A turning sensor head stands on a drone's roof, and this part is its fixed housing. The owner pulls the whole unit off by hand.

Datum (mm): the head's upright axis, z 0 on the roof's seat, nose −y. The unit sits in a well 26.3 wide, from y −15 to 22.2, with a round front. On each side the well has a catch, 9 wide about y 0.9, whose ledge is at z 1.85.

The head's spindle is 6.6 across at the top and narrows downward by 0.6° a side, and its neck rests at z 17.6. Below, a gear wheel's hub comes up to z 10.8, and a motor's pinion turns at y 11.2 with its top at z 9.7. A floor closes the housing from below with 1.4 screws at (±6.2, 16.3), meeting at z 2.3, and at (±6.6, −8.5), meeting at z 3.0. The plug under it takes up to 16 N.

100,000 a year.

Pulling off by hand means snaps, so I choose ABS, which bends without cracking. The housing is a 1.1 mm shell that follows the well and narrows upward to a collar at z 17.5.

On each side two slits free a tab 9 mm wide and about 9 mm long. Its barb reaches 0.5 mm under the roof's ledge. Bending a tab that far takes about 6 N, and as the barb is ramped both ways, a pull near 18 N frees the pair, plus what the plug holds. With the plug's 16 N that makes up to 34 N, so the fingers need a real hold. Small ribs that draw upward wouldn't give it: the wall leans inward by 32° above the tabs, which leaves such ribs only 0.06 mm of underside to pull on. Instead, a lip 7.2 mm wide stands above each tab, and its flat underside reaches 1 mm out from the face below it, where the fingertip lies. On each side a slide in the mould shapes this underside and all that lies beneath it, down to the barb, and draws straight out sideways.

The spindle runs in a sleeve 6.5 mm long with 0.2 mm of clearance, long enough to keep the head upright. A pin hangs down over the pinion, so it can't climb off its shaft. Four bosses take the floor's screws. Sleeve, pin and bosses all draw downward with the core; only the sleeve's bore is wider at the top, so the pin that forms it draws upward.

CAD program (build123d, mm):

```python
"""Turret base, drawn where it stands on the drone: the head's axis is at y -35.5, and the roof's seat at z 52.5."""

import math
from build123d import *

SKIN = 1.1
THIN = 1.0
DRAFT = 1.5
SMALL_PILOT = 1.1
SMALL_BOSS = 3.0
TURRET_Y = -35.5
TURRET_SEAT = 52.5
TURRET_KNEE = 62.5
TURRET_DECK = 68.0
TURRET_COLLAR = 70.0
TURRET_PLAN = [(13, -50.4, 12.9), (13, -19, 3), (7.5, -13.4, 2)]
TAB_Y, TAB_W = -34.6, 9.0
PLUG_Y = -44.0
PLUG_BAR = 2.0
TAB_STEP, TAB_STEP_Z = 0.4, 59.0
MODULE = 0.4
WHEEL_TEETH = 42
PINION_TEETH = 14
GEAR_TOP = 62.0
STEPPER_Y = TURRET_Y + MODULE * (WHEEL_TEETH + PINION_TEETH) / 2
SPINDLE_D = 6.6
TURRET_SCREWS = [((6.2, -19.2), TURRET_SEAT + 2.3), ((6.6, PLUG_Y), TURRET_SEAT + PLUG_BAR + THIN)]
FRONT = Plane.XZ


def both(half):
    """A whole outline from its half on the +x side."""
    return [*half, *((-p[0], *p[1:]) for p in reversed(half) if p[0])]


def oblong(x0, x1, y0, y1, r=0):
    return [(x0, y0, r), (x1, y0, r), (x1, y1, r), (x0, y1, r)]


def outline(points, inset=0.0, z=0.0, plane=Plane.XY):
    """The sketch through corners (x, y, radius), moved inward by inset, at height z over the plane."""
    if sum(a[0] * b[1] - a[1] * b[0] for a, b in zip(points, points[1:] + points[:1])) < 0:
        points = points[::-1]
    corners, runs = [Vector(p[0], p[1], z) for p in points], []
    for k, corner in enumerate(corners):
        come, go = (corner - corners[k - 1]).normalized(), (corners[(k + 1) % len(corners)] - corner).normalized()
        turn = math.atan2(come.cross(go).Z, come.dot(go))
        inward = Vector(0, 0, 1).cross(come + go).normalized()
        corner = corner + inward * (inset / math.cos(turn / 2))
        if len(points[k]) > 2 and points[k][2]:
            radius = max(points[k][2] - inset * math.copysign(1, turn), 0.2)
            reach, rise = radius * math.tan(abs(turn) / 2), math.copysign(radius / math.cos(turn / 2) - radius, turn)
            runs.append([corner - come * reach, corner + inward * rise, corner + go * reach])
        else:
            runs.append([corner])
    edges = []
    for run, following in zip(runs, runs[1:] + runs[:1]):
        edges += [Edge.make_three_point_arc(*run)] if len(run) > 1 else []
        edges.append(Edge.make_line(run[-1], following[0]))
    return plane * Face(Wire(edges))


def stack(points, levels, plane=Plane.XY):
    """A body of one outline through levels (height, inset)."""
    return Solid.make_loft([outline(points, inset, z, plane).outer_wire() for z, inset in levels], ruled=True)


def slope(height, draft=DRAFT):
    return abs(height) * math.tan(math.radians(draft))


def drafted(points, z0, z1, draft=1.0, inset=0.0, plane=Plane.XY):
    """The outline at z0, narrowing toward z1 by the draft."""
    if not draft:
        return Solid.extrude(outline(points, inset, z0, plane), plane.z_dir * (z1 - z0))
    return stack(points, [(z0, inset), (z1, inset + slope(z1 - z0, draft))], plane)


def prism(points, z0, z1, inset=0.0, plane=Plane.XY):
    return drafted(points, z0, z1, 0, inset, plane)


def block(x0, x1, y0, y1, z0, z1, draft=0.0, r=0.0):
    return drafted(oblong(x0, x1, y0, y1, r), z0, z1, draft)


def turned(profile, at=(0, 0), plane=Plane.XY):
    """A profile of corners (radius, height, corner radius) turned about the plane's normal through at."""
    return plane * (Pos(*at) * Solid.revolve(outline(profile, plane=Plane.XZ), 360, Axis.Z))


def pin(d, at, z0, z1, draft=0.0, plane=Plane.XY):
    """A round boss or core, d across at z0, narrowing toward z1 by the draft."""
    return turned([(0, z0), (d / 2, z0), (d / 2 - slope(z1 - z0, draft), z1), (0, z1)], at, plane)


def pair(*shapes):
    """The shapes, and their mirror images on the aircraft's right."""
    return [*shapes, *(shape.mirror(Plane.YZ) for shape in shapes)]


def turret_cone(wall=0.0):
    return stack(both(TURRET_PLAN), [(TURRET_SEAT - bool(wall), wall), (TURRET_KNEE - 0.3 * wall, wall + 0.12), (TURRET_DECK - wall, 3.6 + 0.5 * wall)])


def tab_panel(wall=0.0):
    """The recess over the left tab; with wall, the pad behind it."""
    x, low, half = TURRET_PLAN[0][0] - 0.1 - TAB_STEP - wall, TAB_STEP_Z - wall, TAB_W / 2 + 1.7 + wall
    return drafted(oblong(x, x + 3, TAB_Y - half, TAB_Y + half), low, TURRET_KNEE + 1.2, -0.6)


def tab_slits():
    return [block(11, 15, y - 0.6, y + 0.6, TURRET_KNEE - 0.8, 50, -0.6) for y in (TAB_Y - TAB_W / 2 - 0.6, TAB_Y + TAB_W / 2 + 0.6)]


axis = (0, TURRET_Y)
with BuildPart() as base:
    add(turret_cone())
    add(turned([(0, TURRET_DECK - 0.5), (8.1, TURRET_DECK - 0.5), (8, TURRET_DECK + 0.3), (6.6, TURRET_COLLAR), (0, TURRET_COLLAR)], axis))
    add([turret_cone(1.1), turned([(0, 65), (6.8, 65), (6.7, TURRET_DECK - 0.2), (5.9, TURRET_COLLAR - 1.1), (0, TURRET_COLLAR - 1.1)], axis)], mode=Mode.SUBTRACT)
    # A groove round the collar, and a sunken panel over each snap tab; both are backed inside
    add([turned(oblong(6.9, 9.6, TURRET_DECK - 1.5, TURRET_DECK - 0.7), axis), *pair(tab_panel(SKIN) & turret_cone(0.3))])
    add([turned([(8.05, TURRET_DECK - 0.5), (8.8, TURRET_DECK - 0.5), (8.9, TURRET_DECK + 0.1), (8.05, TURRET_DECK + 0.1)], axis), *pair(tab_panel())], mode=Mode.SUBTRACT)
    # Sleeve of the spindle, a pin that shuts the pinion in, and the floor's bosses
    add([pin(SPINDLE_D + 2.1, axis, 63.5, TURRET_COLLAR - 0.5, -1), pin(2.2, (0, STEPPER_Y), GEAR_TOP + 0.6, TURRET_DECK - 0.6, -1),
         *pair(*(pin(SMALL_BOSS, at, low, TURRET_DECK - 0.6, -0.6) & turret_cone(0.3) for at, low in TURRET_SCREWS))])
    add([pin(SPINDLE_D + 0.2, axis, TURRET_COLLAR, 60, 0.6), *pair(*(pin(SMALL_PILOT, at, TURRET_SEAT, low + 5.2) for at, low in TURRET_SCREWS))], mode=Mode.SUBTRACT)
    # A snap tab between two slits on each side, whose barb is ramped both ways so that a pull of 18 N frees the pair, and above it a lip for the fingers, whose flat underside is shaped by a slide
    add(pair(*tab_slits()), mode=Mode.SUBTRACT)
    add(pair(prism([(x, TURRET_SEAT + z) for x, z in ((12.5, 0), (13.05, 0), (13.65, 0.9), (13.65, 1.1), (12.5, 2.5))], -TAB_Y - 3.5, -TAB_Y + 3.5, plane=FRONT)))
    add(pair(prism([(x, TURRET_SEAT + z) for x, z in ((11.9, 10.5), (13.5, 10.5), (13.45, 11.3), (11.3, 11.5))], -TAB_Y - 3.6, -TAB_Y + 3.6, plane=FRONT)))

result = base.part
```
